Close the back of an incubator's electrical compartment, where 230 V units sit. IEC 61010-1 applies: no finger may reach them, but their heat must get out. Positions are (mm right of the middle seen from the front, height above ground).

The cover lies on the side walls' rear flanges, across the 620 mm cabinet, from the connection panel's top edge at 104 up to 905. M4 screws enter the flanges at ±298, heights 130, 470, 800, 864 and 889. Those at 800 and 864 also hold wall spacers, which may press with 150 N each.

A plastic port box, 69 x 89 mm, passes through at (-195, 780). It and its lid are held by M4 screws at (-195, 720) and (-195, 840), which need threads here. A screwdriver must reach a trimmer at (210, 430). The power supply is centred at (175, 285), a cooler's heat sink at (30, 335).

Dry room, 2,000 a year.

The cover must let heat out and keep fingers from mains parts. It is a flat 620 x 800 mm sheet of 1 mm galvanised steel, punched on a turret. Zinc is enough in a dry room, and the unpainted face lets the screw heads earth it.

Two rows of 20 vents lie 560 mm apart in height, so warm air leaves at the top and draws cool air in below. The lower row is right behind the power supply and just under the cooler's heat sink. Each slot is 30 mm high but only 5 mm wide, too narrow for a finger, with 9 mm of metal between slots.

The spacers press where the side flanges back the sheet, so it needs no folds for them.

The port window is 70 x 90 mm, 0.5 mm clear of the box all round. Its two M4 threads are in collars drawn 1.2 mm inward, as 1 mm of sheet alone holds little more than one turn. A 7 mm hole admits the screwdriver.

The model, in CadQuery:

```python
"""Rear cover."""

import cadquery as cq

WIDTH = 620
HEIGHT = 905
DECK = 105
SHEET = 1
SEAM = DECK - 0.5
SPACER_X = 298
SPACER_Z = 832
SPACER_PITCH = 64
VENTS, VENT_SLOT, VENT_PITCH, VENT_COUNT = [(100, 280), (100, 840)], (30, 5), 14, 20
COLLAR = {3: 1.0, 4: 1.2, 5: 1.3}  # heights of the tapped collars
PORT = (-195, 780)
PORT_PITCH = 120
PORT_WINDOW = (70, 90)
BOARD = (190, 400)
TRIMMER = (-20, 30)
SIDES = (-1, 1)


def pair(centre, pitch):
    return centre - pitch / 2, centre + pitch / 2


CORNER_SCREWS = [(s * SPACER_X, HEIGHT - 16) for s in SIDES]
REAR_SCREWS = [(s * SPACER_X, y) for y in (130, 470) for s in SIDES]
SPACER_SCREWS = [(s * SPACER_X, y) for s in SIDES for y in pair(SPACER_Z, SPACER_PITCH)]
PORT_SCREWS = [(PORT[0], y) for y in pair(PORT[1], PORT_PITCH)]
VENT_SPOTS = [
    (x + (i - (VENT_COUNT - 1) / 2) * VENT_PITCH, y) for x, y in VENTS for i in range(VENT_COUNT)
]


def collars(places, d, t=SHEET):
    """Tapped collars, drawn away from the screw's head."""
    return (
        cq.Workplane("XY", origin=(0, 0, t))
        .pushPoints(places)
        .circle((d + t) / 2)
        .extrude(COLLAR[d])
    )


cover = (
    cq.Workplane("XY")
    .moveTo(0, (HEIGHT + SEAM + 0.5) / 2)
    .rect(WIDTH, HEIGHT - SEAM - 0.5)
    .extrude(SHEET)
    .pushPoints(VENT_SPOTS)
    .slot2D(*VENT_SLOT, 90)
    .cutThruAll()
    .pushPoints([PORT])
    .rect(*PORT_WINDOW)
    .cutThruAll()
    .pushPoints(REAR_SCREWS + SPACER_SCREWS + CORNER_SCREWS)
    .circle(4.5 / 2)
    .cutThruAll()
    .pushPoints([(BOARD[0] - TRIMMER[0], BOARD[1] + TRIMMER[1])])
    .circle(7 / 2)  # to set the high limit
    .cutThruAll()
    .union(collars(PORT_SCREWS, 4))
    .pushPoints(PORT_SCREWS)
    .circle(4 / 2)
    .cutThruAll()
)

result = cover
```
